Design the push key for the face of a toy's hand transmitter. Eight identical ones sit in each set, so 400,000 are needed a year.

Heights are from the tip of the switch's plunger at rest. The plunger is round, 3.5 mm across at its foot and slightly slimmer at the tip, and moves down 0.3 mm with its own return spring. The housing's inner face is 2.0 mm below the tip and its outer face 0.4 mm above; the hole through it is 6.4 mm across. Neighbouring keys are 9.5 mm apart at the closest.

Keys are dropped onto their switches and the housing then closes over them. They must stay in when the transmitter is turned over, must not press the switch by themselves, and should be found by thumb without looking.

No fastening is needed if the housing traps the key. A 6 mm pin passes the 6.4 mm hole, and a 7.8 mm flange below stops it from coming out. With keys 9.5 mm apart, 1.7 mm remains between flanges.

The flange's top lies 0.3 mm under the housing, so closing the housing never loads the switch. From below, a 3.8 mm socket fits loosely over the plunger and rests on its tip; this keeps the key upright during assembly.

The top stands 2.0 mm above the plunger tip, or 1.6 mm over the housing, and still 1.3 mm when pressed. A shallow dish centres the thumb, and a 0.6 mm radius rounds the rim.

ABS moulds this in a simple open-and-shut tool, parted at the back of the flange. The wall round the socket is about 1.1 mm, and no feature needs a slide, which suits a mould with many cavities.

The part in build123d (millimetres):

```python
"""Key."""

from functools import cache
from math import radians, tan
from build123d import *

FINE_DRAFT = 0.6
POST_DRAFT = 1
TX_WALL = 1.8
TX_FACE_Z = 34.5
KEY_D = 6
KEY_PROUD = 2
KEY_PLAY = 0.3
KEY_SWITCH_H = 12  # 6 x 6 tactile switch
TX_BOARD_Z = 21.3  # underside of the circuit board that the switches stand on
TX_BOARD_T = 1.2


def pin(at, d, z0, z1, draft=FINE_DRAFT):
    """A round boss or core pin that is d across at z0 and narrows toward z1."""
    height = abs(z1 - z0)
    plane = Plane((at[0], at[1], z0), z_dir=(0, 0, z1 - z0))
    return Solid.make_cone(d / 2, d / 2 - height * tan(radians(draft)), height, plane) if draft else Solid.make_cylinder(d / 2, height, plane)


TX_BOARD_TOP = TX_BOARD_Z + TX_BOARD_T
TX_CEILING = TX_FACE_Z - TX_WALL - 0.2
KEY_Z = TX_CEILING - KEY_PLAY


@cache
def make_key():
    """The origin is the top of the flange, which keeps it in the shell; the key lies on its switch."""
    top = TX_FACE_Z + KEY_PROUD - KEY_Z
    with BuildPart() as key:
        add([pin((0, 0), KEY_D, 0, top, POST_DRAFT), pin((0, 0), KEY_D + 1.8, 0, -1.2, 0)])
        fillet(key.edges().sort_by(Axis.Z)[-1], 0.6)
        add(pin((0, 0), 3.4, top, top - 0.3, 60), mode=Mode.SUBTRACT)
        add(pin((0, 0), 3.8, -1.2, TX_BOARD_TOP + KEY_SWITCH_H - KEY_Z, POST_DRAFT), mode=Mode.SUBTRACT)
    return key.part


result = make_key()
```
